When a gripper beam is bolted to a robot's tool flange, something must centre the one on the other. That is this part's job; the bolts and a dowel carry the load and set the angle.

- Flange: an 80 mm pilot bore, 8 mm deep, to ISO 9409-1.
- Beam: a 12 mm plate with a reamed 25 mm hole. The part stays in it when the gripper comes off.
- In the middle of the flange's recess is a grease plug with a 14 mm head. It must come out, with its key, while the gripper is on.
- The gripper is changed now and then by hand, so the part must start easily in the bore.
- Grease and coolant are about. 3,000 a year.

Two diameters have to be true to each other, so I turn both in one go from C45 bar. The shank is 25.04 mm, pressed into the beam's 25 mm hole, and 12 mm long so that it ends flush with the plate.

The head is 79.97 mm across, a close sliding fit in the 80 mm pilot. It is 7 mm high, so it stops 1 mm short of the recess's floor and the two flat faces meet first. Chamfered edges help it to start.

A 16 mm hole runs right through. The grease plug's 14 mm head passes it, so the reducer can be drained without taking the gripper off. The shank still has a 4.5 mm wall, ample for a press fit that carries no load. It is blackened, which hardly changes its size.

The model, in CadQuery:

```python
"""Centring plug."""

import cadquery as cq

CHAMFER = 0.5
BEAM_TOP = (600, 140, 12)
CENTRING_PLUG = [(25.04, -BEAM_TOP[2]), (79.97, 7)]  # ISO 9409-1 spigot
BORE = 16

(shank_d, shank_end), (spigot_d, spigot_end) = CENTRING_PLUG

shank = (
    cq.Workplane("XY")
    .circle(shank_d / 2)
    .extrude(shank_end)
    .faces("<Z")
    .edges()
    .chamfer(CHAMFER)
)

result = (
    cq.Workplane("XY")
    .circle(spigot_d / 2)
    .extrude(spigot_end)
    .edges("%CIRCLE")
    .chamfer(CHAMFER)
    .union(shank)
    .faces(">Z")
    .workplane()
    .hole(BORE)
    .edges(cq.selectors.RadiusNthSelector(0))
    .chamfer(CHAMFER)
)
```
